One end of a door closer's cylinder has to be shut for good against oil. Depths are from the housing's end face.
- Housing: sealing bore 30.4 mm, 4.5 deep, with a cone over the first 1 mm; then an M30×1 thread to 13.
- The piston's 16.8 mm nose rests 12.6 deep when the door is shut, and must not be touched then. With the closer off the door it comes to rest on this piece, with up to 1.7 kN.
- A 7 mm ball is pressed into the end face, 20.5 mm from the cylinder's axis. This piece should also keep that ball from leaving.
- Oil at up to 90 bar, 0 to 40 °C.
- It is tightened from outside, once, in the factory.
- 50,000 are needed a year.

Oil at 90 bar on a 30.4 mm bore pushes with 9 × 726 = 6.5 kN. The thread engages over 5.8 mm; even if only half of that length is metal, the shear is 25 MPa, so soft cold-heading steel is ample. It is cold formed with its socket, then turned for thread and groove, and zinc plated.

The shank is 11 long, which leaves the resting piston 1.6 mm. An O-ring groove, 27.2 across and 3 wide, starts 1.1 under the head, so the ring lies beyond the bore's cone; a 2 mm cord is squeezed by a fifth.

The head is 35 across. That is enough to seat on the end face and to lap the ball's hole, whose near edge is 17 mm from the axis, by nearly 0.5 mm. A 17 mm hexagon socket, 8 deep, takes the key within the plug's own length. It still leaves 8 mm of floor under the pressure.

CAD program (FreeCAD, mm):

```python
"""End plug."""

import math

import FreeCAD as App
import Part
from FreeCAD import Vector

PLUG_MOUTH = (30, 1, 4.5, 13, 14.5)
SEAL_LAND = 1.1
THICK_GROOVE_W = 3
PLUG_L = 11
PLUG_HEAD = 5
PLUG_HEAD_D = 35
PLUG_GROOVE = 27.2
PLUG_AF = 17
PLUG_SOCKET = 8
PLUG_SEAL = -SEAL_LAND - THICK_GROOVE_W


def groove(body, d, z, width):
    """Cuts a groove down to the diameter d, from z upward."""
    base = Vector(0, 0, z)
    ring = Part.makeCylinder(d / 2 + 5, width, base).cut(Part.makeCylinder(d / 2, width, base))
    return body.cut(ring)


def plug_shank():
    thread = PLUG_MOUTH[0]
    shank = Part.makeCylinder(thread / 2, PLUG_L, Vector(0, 0, -PLUG_L))
    bottom = [e for e in shank.Edges if e.BoundBox.ZMax < -PLUG_L + 0.01]
    shank = shank.makeChamfer(0.7, bottom)
    return groove(shank, PLUG_GROOVE, PLUG_SEAL, THICK_GROOVE_W)


head = Part.makeCylinder(PLUG_HEAD_D / 2, PLUG_HEAD)
top = [e for e in head.Edges if e.BoundBox.ZMin > PLUG_HEAD - 0.01]
plug = head.makeChamfer(0.8, top).fuse(plug_shank())

socket_r = PLUG_AF / math.cos(math.pi / 6) / 2
corners = [
    Vector(
        socket_r * math.cos(i * math.pi / 3),
        socket_r * math.sin(i * math.pi / 3),
        PLUG_HEAD - PLUG_SOCKET,
    )
    for i in range(6)
]
socket = Part.Face(Part.makePolygon(corners + corners[:1])).extrude(Vector(0, 0, PLUG_SOCKET))

result = plug.cut(socket).removeSplitter()
Part.show(result)
```
